Customers bolt their own servo to this plate, which closes the motor end of a linear slide. Datum: the slide's underside, middle, at the outer face.
- Servo axis at z 53. Either a 60 mm flange (pilot 50, M5 on a 70 circle, shaft 14 x 30) or an 80 mm flange (pilot 70, M6 on a 90 circle, shaft 19 x 35 or 40).
- The shaft enters a 40 mm coupling hub that starts 19.5 behind the outer face, and must go at least 14 into it.
- Frame behind: M8 threads at (±69, 8.5) and (±51, 27); 4 mm dowels at (±57.5, 6), standing out 5.
- A cover hangs on two 4 mm pins at (±57, 86.5).
- Body outline to close: half width 81 at the foot, 85 from z 11 to 56, 70 at z 90, 42 at z 95.
- The slide must stand on its frame alone.
- Peak torque 3.8 N m; 1,000 a year.

Two servos must centre on one axis, so both pilots and both bolt circles are milled in one set-up, from 6061-T6 plate 15 thick.

On the outer face, the 60 mm servo's 30 mm shaft would enter the hub by only 10.5. Its flange therefore sits in a pocket 4 deep, which gives 14.5. The 80 mm servo stays outside, where its shortest shaft enters by 15.5.

Square to the plate, the 61 mm pocket's corners would break into the M6 threads on the 90 mm circle. Turned by 10 degrees, it leaves about 3 mm of metal.

A 35 mm bore lets either shaft through. The M8 heads sink 8.5, below the face and clear of the 80 mm flange. The frame's dowels fit in slip holes of 4.03, so the plate returns to the screw's axis after it has been off; the cover's pins are pressed into holes of 3.97. The lower edge ends at z 0.5, clear of the machine.

The model, in CadQuery:

```python
"""Motor plate."""

import math
import cadquery as cq

WIDTH = 170
HEIGHT = 95
PLATE = 15
SIDE_X = WIDTH / 2
FOOT_X, FOOT_Z = 81, 11
KNEE_Z = 56
SHOULDER_X, SHOULDER_Z, SHOULDER_R = 70, 90, 3
CROWN_X = 42
AXIS_Z = 53
LEAD_IN = 0.5  # chamfer at the mouth of bores
EDGE = 0.3  # broken edges, and the mouths of dowel holes
PLATE_RELIEF = 0.5  # the plates end above the underside, so that the module stands on its base alone
CLEAR = {4: 4.5, 5: 5.5, 6: 6.6, 8: 9}
SINK = {4: 8, 5: 10, 6: 11, 8: 14}
DOWEL_TIGHT, DOWEL_SLIP = 3.97, 4.03  # reamed for the m6 pin: pressed in 0.02 to 0.04 tight, and locating with as much play
DOWEL_DRILL, DOWEL_RUN_OUT = 3.8, 1
DOWEL_IN, DOWEL_ROOM = 7, 6  # depth of the hole that it is pressed into, and of the one that it locates
DATUM_X = 57.5
PORTS = [(69, 8.5), (51, 27)]  # screw ports for the plates
PORT_M = 8
PORT_SINK = 8.5  # depth of the plates' counterbores
PLATE_DOWEL = (DATUM_X, 6)  # the frame's two dowels put the servo's pilots on the screw's axis
PIN_AT = (57, 86.5)  # two pins in the motor plate hold the cover's near end by its ports
BIG_PILOT, BIG_CIRCLE, BIG_M = 70, 90, 6
SMALL_PILOT, SMALL_CIRCLE, SMALL_M = 50, 70, 5
POCKET, POCKET_R, POCKET_TURN, POCKET_DEPTH = 61, 2.5, 10, 4
PILOT_DEPTH = 8
MOTOR_BORE = 35


def pair(*points):
    """Each point and its mirror image across the middle."""
    return [(side * p[0], *p[1:]) for p in points for side in (-1, 1)]


def both_halves(half):
    """A whole outline from its +x half."""
    return [*half, *[(-x, z) for x, z in reversed(half)]]


def on_circle(d, angles, height=0):
    return [(d / 2 * math.cos(math.radians(a)), height + d / 2 * math.sin(math.radians(a))) for a in angles]


def front(body, y, points):
    """Places (x, z) on a face that looks toward the motor."""
    return body.copyWorkplane(cq.Workplane("XZ", origin=(0, y, 0))).pushPoints(points)


def back(body, y, points):
    """Places (x, z) on a face that looks away from the motor."""
    return body.copyWorkplane(cq.Workplane("ZX", origin=(0, y, 0))).pushPoints([(z, x) for x, z in points])


def dowel_holes(body, points, d, depth):
    """Blind reamed holes in the back, with their drill's run-out."""
    body = back(body, PLATE, points).cskHole(d, d + 2 * EDGE, 90, depth)
    return back(body, PLATE, points).hole(DOWEL_DRILL, depth + DOWEL_RUN_OUT)


QUARTERS = (45, 135, 225, 315)
PORT_PLACES = pair(*PORTS)
BIG_PLACES = on_circle(BIG_CIRCLE, QUARTERS, AXIS_Z)
SMALL_PLACES = on_circle(SMALL_CIRCLE, [a + POCKET_TURN for a in QUARTERS], AXIS_Z)


def plate_outline():
    points = both_halves([(FOOT_X, PLATE_RELIEF), (SIDE_X, FOOT_Z), (SIDE_X, KNEE_Z), (SHOULDER_X, SHOULDER_Z), (CROWN_X, HEIGHT)])
    return cq.Sketch().polygon([*points, points[0]]).vertices(">>Y[-2]").fillet(SHOULDER_R).reset()


def motor_pocket():
    """The 80 mm servo's pilot, and the square flange of the 60 mm servo, turned to miss the larger one's holes."""
    outline = cq.Sketch().rect(POCKET, POCKET, angle=POCKET_TURN).vertices().fillet(POCKET_R).reset()
    flange = cq.Workplane("XZ", origin=(0, 0, AXIS_Z)).placeSketch(outline).extrude(-POCKET_DEPTH)
    pilot = cq.Workplane("XZ", origin=(0, 0, AXIS_Z)).circle(BIG_PILOT / 2).extrude(-POCKET_DEPTH)
    return flange.union(pilot)


def motor_bores():
    """The 60 mm servo's pilot and the bore behind it, with chamfered mouths."""
    pilot_r, bore_r = SMALL_PILOT / 2, MOTOR_BORE / 2
    return (
        cq.Workplane("XY", origin=(0, 0, AXIS_Z))
        .polyline([
            (0, POCKET_DEPTH),
            (pilot_r + LEAD_IN, POCKET_DEPTH),
            (pilot_r, POCKET_DEPTH + LEAD_IN),
            (pilot_r, PILOT_DEPTH),
            (bore_r + LEAD_IN, PILOT_DEPTH),
            (bore_r, PILOT_DEPTH + LEAD_IN),
            (bore_r, PLATE),
            (0, PLATE),
        ])
        .close()
        .revolve(360, (0, 0, 0), (0, 1, 0))
    )


plate = (
    cq.Workplane("XZ")
    .placeSketch(plate_outline())
    .extrude(-PLATE)
    .cut(motor_pocket())
    .faces("<Y")
    .edges()
    .chamfer(EDGE)
    .cut(motor_bores())
)

# tapped holes
plate = front(plate, 0, BIG_PLACES).cskHole(BIG_M, BIG_M + 2 * EDGE, 90)
plate = front(plate, POCKET_DEPTH, SMALL_PLACES).cskHole(SMALL_M, SMALL_M + 2 * EDGE, 90)

# sunk socket screws
plate = front(plate, 0, PORT_PLACES).cskHole(SINK[PORT_M], SINK[PORT_M] + 2 * EDGE, 90, PORT_SINK)
plate = front(plate, 0, PORT_PLACES).hole(CLEAR[PORT_M])

plate = dowel_holes(plate, pair(PLATE_DOWEL), DOWEL_SLIP, DOWEL_ROOM)
plate = dowel_holes(plate, pair(PIN_AT), DOWEL_TIGHT, DOWEL_IN)

result = plate
```
